At the top of a printer's mast, a carriage that overruns its limit must be caught by a rubber buffer, 15 mm across, with an M4 stud 8 mm long. This part carries the buffer, pointing down. The datum is the buffer's axis at its seat. A vertical steel plate lies 7.5 mm behind it, with M5 clearance holes 4.2 mm outboard, at heights of 30 and 41. A sensor vane, slotted for two M3 screws 9 mm apart, has to lie flat in a vertical plane 11.2 mm outboard, centred at 17 high. Carriage rollers pass 14.8 mm inboard. The drive can push up with 600 N. The printer is used indoors, and 150 are needed a year.

Three things meet here on three faces at right angles: plate behind, buffer below, vane outboard. A plain block does that, sawn 48 mm long from 15 × 20 mm flat bar in 6061, then drilled and tapped. A bent bracket would save a few grams, but 600 N would flex it and its thin wall gives an M4 stud little thread.

The 15 mm thickness matches the buffer, whose axis lies in its middle. The inboard side is 8.8 mm from that axis, so the rollers pass by 6 mm.

The threads are stacked so as not to meet. The buffer's M4 goes 10 mm up from below, the vane's M3 pair sits at 12.5 and 21.5 and is 7 deep, and the two M5 go right through at 30 and 41. The tightest place, between the first two, keeps about 2.4 mm of metal.

The part in build123d (millimetres):

```python
"""Top stop. On the front of the steel plate; it bears the buffer and the vane of the limit sensor.

x points back to the plate, whose face is at x = 0, y outboard and z up. The brief's datum, the buffer's axis at its seat, is at (-7.5, 67.8, -36.5).
"""

import math
from build123d import *

PROFILE = 40
HALF = PROFILE / 2
PLATE = 5
MAST_W = 320
POST_Y = MAST_W / 2 - HALF
BELT_PITCH = 5
BELT_BACK = 1.17
LIFT_TEETH = 24
LIFT_Y = 185
IDLER_Z = 2477.5
LIFT_R = LIFT_TEETH * BELT_PITCH / (2 * math.pi)
LIFT_UP = 1910
BUFFER = 15
TOP_STOP_W, TOP_STOP_H, TOP_STOP_SCREWS, BUFFER_TAP, FLAG_TAP = 20, 48, (30, 41), 10, 7
FLAG_Y = 219
FLAG_SCREWS = 9
FLAG_AT = 17
CARRIAGE_Z = 448
WING_Y = LIFT_Y + LIFT_R + BELT_BACK
WING_Z = (0, 68)
CUT = Mode.SUBTRACT


def across(axis, at):
    """The sketch plane square to an axis; it is drawn in (y, z), (x, z) or (x, y)."""
    return {"x": Plane.YZ.offset(at), "y": Plane.XZ.offset(-at), "z": Plane.XY.offset(at)}[axis]


def span(middle, size):
    return middle - size / 2, middle + size / 2


def block(x, y, z, mode=Mode.ADD):
    with Locations((sum(x) / 2, sum(y) / 2, sum(z) / 2)):
        Box(abs(x[1] - x[0]), abs(y[1] - y[0]), abs(z[1] - z[0]), mode=mode)


def rods(axis, spots, d, ends, mode=Mode.ADD):
    with Locations(across(axis, sum(ends) / 2)), Locations(*spots):
        Cylinder(d / 2, abs(ends[1] - ends[0]), mode=mode)


def holes(axis, spots, d, ends):
    rods(axis, spots, d, ends, CUT)


TOP_STOP_U = (FLAG_Y - POST_Y - TOP_STOP_W, FLAG_Y - POST_Y)
TOP_STOP_V = CARRIAGE_Z + WING_Z[1] + LIFT_UP + BUFFER - IDLER_Z
UPPER_BUFFER = (-BUFFER / 2, WING_Y + PLATE / 2 - POST_Y)
UPPER_FLAG_SCREWS = [(-BUFFER / 2, TOP_STOP_V + z) for z in span(FLAG_AT, FLAG_SCREWS)]
TOP_STOP_BOLTS = [(TOP_STOP_U[1] - 7, TOP_STOP_V + z) for z in TOP_STOP_SCREWS]

with BuildPart() as stop:
    block((-BUFFER, 0), TOP_STOP_U, (TOP_STOP_V, TOP_STOP_V + TOP_STOP_H))
    holes("x", TOP_STOP_BOLTS, 5, (-BUFFER, 0))  # M5
    holes("z", [UPPER_BUFFER], 4, (TOP_STOP_V, TOP_STOP_V + BUFFER_TAP))  # M4
    holes("y", UPPER_FLAG_SCREWS, 3, (TOP_STOP_U[1] - FLAG_TAP, TOP_STOP_U[1]))  # M3

result = stop.part
```
